- Holds up a cabinet panel while its screws are out, so that one person can take it off.
- Each panel is 1.9 mm steel sheet, weighs up to 6 kg and has two of these on its inside. They rest on the sill 20 mm above the panel's lower edge; up to 800 mm of panel stands above them, with its centre of gravity some 360 mm up.
- Datum: the panel's inner face and the top edge of the sill behind it. The sill is 1.5 mm thick and its near face is 2 mm from the panel, with a foam seal squeezed between them.
- The panel is lifted and drawn outward by hand. Above the sill the opening is free.
- Indoors.
- 900 a year.

Two hooks share 6 kg, so each carries 6 × 9.81 / 2 = 29 N. The panel stands on them, though, and leans outward once its screws are out. The notch lets it move 4.72 - 1.52 = 3.2 mm off the sill, and its lower edge, 20 mm further down, stops it at a slope of 3.2 / 20 = 0.16 if the foam is crushed flat. Its centre of gravity is then 0.16 × 360 = 58 mm out, which pulls each hook with 29 × 58 / 20 = 84 N. In the 16 × 4.76 mm section at the panel that makes about 5 MPa. The panel's top can come out by 0.16 × 800 = 130 mm, so keep a hand on it when the last screw is taken out.

Strength is no issue; what counts is that the panel finds its sill easily and can't slip off.

A flat hook, laser-cut from 4.76 mm S235, needs no bending and is thick enough to weld by its edge to thin sheet. It has 16 mm of height against the panel for that weld.

The notch is 4.72 mm deep: 2 mm of seal, 1.52 mm of sill and 1.2 mm of play, which also lets the uncompressed foam push the panel out by 1 mm. The leg reaches 14 mm down behind the sill, so the panel must be lifted clearly before it comes free. A 2 mm chamfer at its tip leads it over the sill, and the outer corners are rounded for the hands.

CAD program (CadQuery, mm):

```python
"""Panel hook."""

import cadquery as cq

SKIN = 1.52
TAB_T = 4.76
SEAL = 2
HOOK = (12, 16)
HOOK_LEG = 14
HOOK_PLAY = 1.2


def make_panel_hook():
    """Welded by its edge inside a panel. It reaches over the frame's sill and keeps the panel up when the screws are out. x = 0 is the panel's inner face, y = 0 rests on the sill, and y points up"""
    (depth, height), notch = HOOK, SEAL + SKIN + HOOK_PLAY
    return (
        cq.Workplane("XY")
        .polyline([(0, 0), (notch, 0), (notch, -HOOK_LEG), (depth, -HOOK_LEG), (depth, height), (0, height)])
        .close()
        .extrude(TAB_T / 2, both=True)
        .faces("<Y").edges("<X").chamfer(2)
        .faces("<Y").edges(">X").fillet(2)
        .faces(">Y").edges(">X").fillet(4)
    )


result = make_panel_hook()
```
